About a metre above the floor, this deck supports the upper tray of a serving robot that tips more easily with every kilogram up there. From the robot's axis, y forward, it lies on two steel bars 8 mm wide at x = ±72, each with M4 screws from above at y = −148, 10 and 90; above it, three load cells (M4 at radii 50 and 65, every 120 degrees from front) bring up to 98 N each from their outer ends at radius 112.5, a ring takes M4 screws at radius 118 midway between them, a small board M3 screws at radius 24, ±60 degrees, and a neck cover M4 screws at (±32, −173).

A pan hangs below on 3.5 mm screws at (±96, 138) and (±158, −58), a lead's grommet needs an 18 mm hole at (0, −42) and a drain tube a 12 mm hole at (87, −107). Whoever lifts the 32.7 kg robot by the hand slot in its neck presses webs at x = ±18 up under the deck, between y = −126 and its rear edge. Covers leave a radius of 195 mm; the yearly need is 3,000.

Mass decides the material. A disc of 184 mm radius in 4 mm 5052-H32 weighs 1.1 kg; the same disc in 2.5 mm steel would weigh 2.1 kg.

The strength is ample. A 98 N cell load midway between the bars gives 98 × 144/4 = 3.5 N m. If only a 100 mm strip carries it, less its two nut holes, the stress is about 15 MPa. The load sits 55 mm outside the middle of the cell's screws, which adds 98 × 55 = 5.4 N m along the cell: 21 MPa in a strip as wide, less one hole, so 36 MPa at most. A lift of the whole robot, 321 N, is the worst: 321/2 × 54 = 8.7 N m on the 57 mm of deck over the webs gives 57 MPa. 5052-H32 yields at about 160 MPa or more.

The deck stays flat, with no bends, so a turret press makes it in one operation, and a single piece per robot needs no die. Screws that enter from above would have short threads in soft sheet, so those places are punched 5.4 mm for M4 and 4.2 mm for M3 clinch nuts, pressed in from below where a pull seats them tighter. The other holes are plain clearance for the bars' and the pan's screws, the lead and the drain tube.

The part in CadQuery (millimetres):

```python
"""Top deck."""

import math
import cadquery as cq

TOP_T = 4
TOP_R = 184
CLINCH = {3: (4.2, 6.3, 1.5), 4: (5.4, 7.9, 2)}  # clinch nuts in the aluminium deck: hole, and diameter and height of the body
RIB_X = 72
ARM_SCREWS = (-148, 10, 90)
CELL_R = 85
CELL_HOLES = (20, 35)
CELL_ANGLES = (0, 120, 240)
LUG_R = 118
SPOUT_R = 138
SPOUT_ANGLES = (188, 141)
TUBE_HOLE = 12
WEIGH_BOARD_R = 29
CLEAR = {3: 3.4, 3.5: 3.9, 4: 4.5, 5: 5.5}  # clearance holes, by the screw's diameter


def polar(radius, degrees, aside=0):
    """A place in plan: the angle runs from the front toward the right, aside runs the same way."""
    s, c = math.sin(math.radians(degrees)), math.cos(math.radians(degrees))
    return radius * s + aside * c, radius * c - aside * s


def both(*places):
    """Places on the right, and their twins on the left."""
    return [(side * x, y) for side in (-1, 1) for x, y in places]


NECK_TABS = both((32, -173))
PAN_BOSSES = both(polar(168, 35), polar(168, 110))
RING_SCREWS = [polar(LUG_R, a + 60) for a in CELL_ANGLES]
CELL_SCREWS = [polar(CELL_R - h, a) for a in CELL_ANGLES for h in CELL_HOLES]
WEIGH_SCREWS = [polar(WEIGH_BOARD_R - 5, a) for a in (60, 300)]
TOP_SPOUT = polar(SPOUT_R, SPOUT_ANGLES[1])
LEVEL_PASS = (0, -42)
GROMMET = (18, 13)


def rib_screws(ys):
    return both(*((RIB_X, y) for y in ys))


def make_top_deck():
    return (
        cq.Workplane("XY")
        .circle(TOP_R)
        .pushPoints(rib_screws(ARM_SCREWS)).circle(CLEAR[4] / 2)
        .pushPoints(PAN_BOSSES).circle(CLEAR[3.5] / 2)
        .pushPoints([LEVEL_PASS]).circle(GROMMET[0] / 2)
        .pushPoints([TOP_SPOUT]).circle(TUBE_HOLE / 2)
        .pushPoints(CELL_SCREWS + RING_SCREWS + NECK_TABS).circle(CLINCH[4][0] / 2)
        .pushPoints(WEIGH_SCREWS).circle(CLINCH[3][0] / 2)
        .extrude(TOP_T)
    )


result = make_top_deck()
```
